We need a cover for the two dry toothed belts on the side of a robot's wrist. It keeps out coolant mist and chips and comes off for tensioning.

Datum: the housing's rim plane and the pitch axis; x runs back along the wrist.
- Rim outline: R117 about the axis and R73 about x = 304, joined by tangents. The land is 17 mm wide.
- M6 threads, 16 deep: five at R108.5 (0, ±45, ±90° from the front), three at R64.5 about x = 304 (the rear and ±80° from it), and pairs at x = 76, 152, 228 with y = ±98.5, ±87.5, ±76.5.
- Inside, above the rim: shaft ends reach 37 mm at x = 0 and 230, and 7 mm at x = 304. A pulley with its belt, 63 mm in radius, reaches 28 mm at x = 0, a smaller pulley, 36 mm in radius, reaches 28 mm at x = 230, and a tension roller near x = 122 reaches 30 mm.

It carries no load beyond knocks. 400 a year.

The running parts stand highest at two shafts and low at the tail, so the cover is a dome that falls toward the rim and the rear. At 400 a year that shape suits a sand casting in aluminium A356. It lies open side down over one core, and its sides lean inward all the way up, so the pattern draws.

The crown is 45 mm over the rim outside and 39 inside. That leaves 2 mm over the shaft ends and a 6 mm wall. At the rim the room is R97 and R53, which leaves a broad flange for the screws.

Only three things are machined. The joint face is milled flat, from 3 mm of extra metal. The 14 screw seats are cut 12 mm wide into the dome's foot, so that the heads sit square on a sloping wall. Thirteen lie 11 mm above the joint and the rear one 6 mm. At 11 mm the dome ends only about 1 mm behind the rear hole's centre, so half the head would hang over the edge; at 6 mm the metal reaches under the whole head. The rear screw is an M6x20 and the others are M6x25, so each enters its thread by 14 mm. An M6x25 must not go in at the rear: it would need 19 mm of a thread that is 16 deep, and would jam before its head clamps. The holes are 6.6 mm. Paint protects the rest.

CAD program (CadQuery, mm):

```python
"""Belt cover. z = 0 is the joint face, with z pointing outward; x points forward here, so the brief's x = 304 is x = -304."""

import math
import cadquery as cq

CLEAR = {3: 3.4, 4: 4.5, 5: 5.5, 6: 6.6, 8: 9, 10: 11, 12: 13.5, 16: 17.5, 20: 22, 24: 26}
CHEEK_R, CHEEK_TAIL_R, CHEEK_WALL = 117, 73, 17
A6_CROSS = -304
COVER_ROWS = [(-3, CHEEK_R, A6_CROSS, CHEEK_TAIL_R), (8, 115, -302, 71), (18, 108, -290, 66), (28, 96, -262, 59), (37, 77, -240, 48), (43, 52, -232, 33), (45, 30, -228, 19)]
COVER_ROOM_ROWS = [(-30, 98, A6_CROSS, 54), (2, 97, A6_CROSS, 53), (12, 95, -290, 52), (22, 88, -262, 49), (31, 72, -236, 42), (39, 30, -230, 22)]
COVER_SEAT = 11  # under the heads of its screws
REAR_SEAT = 6  # under the head of the rear screw, where the dome falls away sooner


def polar(r, angle):
    return r * math.cos(math.radians(angle)), r * math.sin(math.radians(angle))


def ring(x, d, angles):
    """Points on a circle about (x, 0), at the angles given."""
    return [(x + u, v) for u, v in (polar(d / 2, a) for a in angles)]


def egg(x0, r0, x1, r1, z):
    """Two circles on the x axis (x0 < x1) and their tangents."""
    lean = 90 + math.degrees(math.asin((r1 - r0) / (x1 - x0)))
    (u0, v0), (u1, v1) = polar(r0, lean), polar(r1, lean)
    return (
        cq.Workplane("XY", origin=(0, 0, z))
        .moveTo(x0 + u0, v0)
        .threePointArc((x0 - r0, 0), (x0 + u0, -v0))
        .lineTo(x1 + u1, -v1)
        .threePointArc((x1 + r1, 0), (x1 + u1, v1))
        .close()
        .val()
    )


RIM_HOLES = [*ring(0, 2 * CHEEK_R - CHEEK_WALL, (-90, -45, 0, 45, 90)), *ring(A6_CROSS, 2 * CHEEK_TAIL_R - CHEEK_WALL, (100, 180, 260)),
             *[(A6_CROSS * k / 4, side * (CHEEK_R + (CHEEK_TAIL_R - CHEEK_R) * k / 4 - CHEEK_WALL / 2 + 1)) for k in (1, 2, 3) for side in (-1, 1)]]


def cover_sections(rows):
    return [egg(tail, tail_r, 0, r, z) for z, r, tail, tail_r in rows]


def cylinders(points, d, z, height):
    return cq.Workplane("XY", origin=(0, 0, z)).pushPoints(points).circle(d / 2).extrude(height)


belt_cover_body = cq.Workplane(obj=cq.Solid.makeLoft(cover_sections(COVER_ROWS)))
belt_cover_core = cq.Workplane(obj=cq.Solid.makeLoft(cover_sections(COVER_ROOM_ROWS), True))

# Joint face
joint_face = (
    cq.Workplane("XY", origin=(A6_CROSS / 2, 0, 0))
    .slot2D(-A6_CROSS + 2 * CHEEK_R + 10, 2 * CHEEK_R + 10)
    .extrude(-16)
)

# Cover screws and their seats
screws = cylinders(RIM_HOLES, CLEAR[6], -3, COVER_SEAT + 2 + 3)
seats = cylinders(RIM_HOLES[:6] + RIM_HOLES[7:], 12, COVER_SEAT, 20)
rear_seat = cylinders(RIM_HOLES[6:7], 12, REAR_SEAT, 20)  # the middle one of the tail's three

result = (
    belt_cover_body
    .cut(belt_cover_core, clean=False)
    .cut(joint_face, clean=False)
    .cut(screws, clean=False)
    .cut(seats, clean=False)
    .cut(rear_seat, clean=False)
)
```
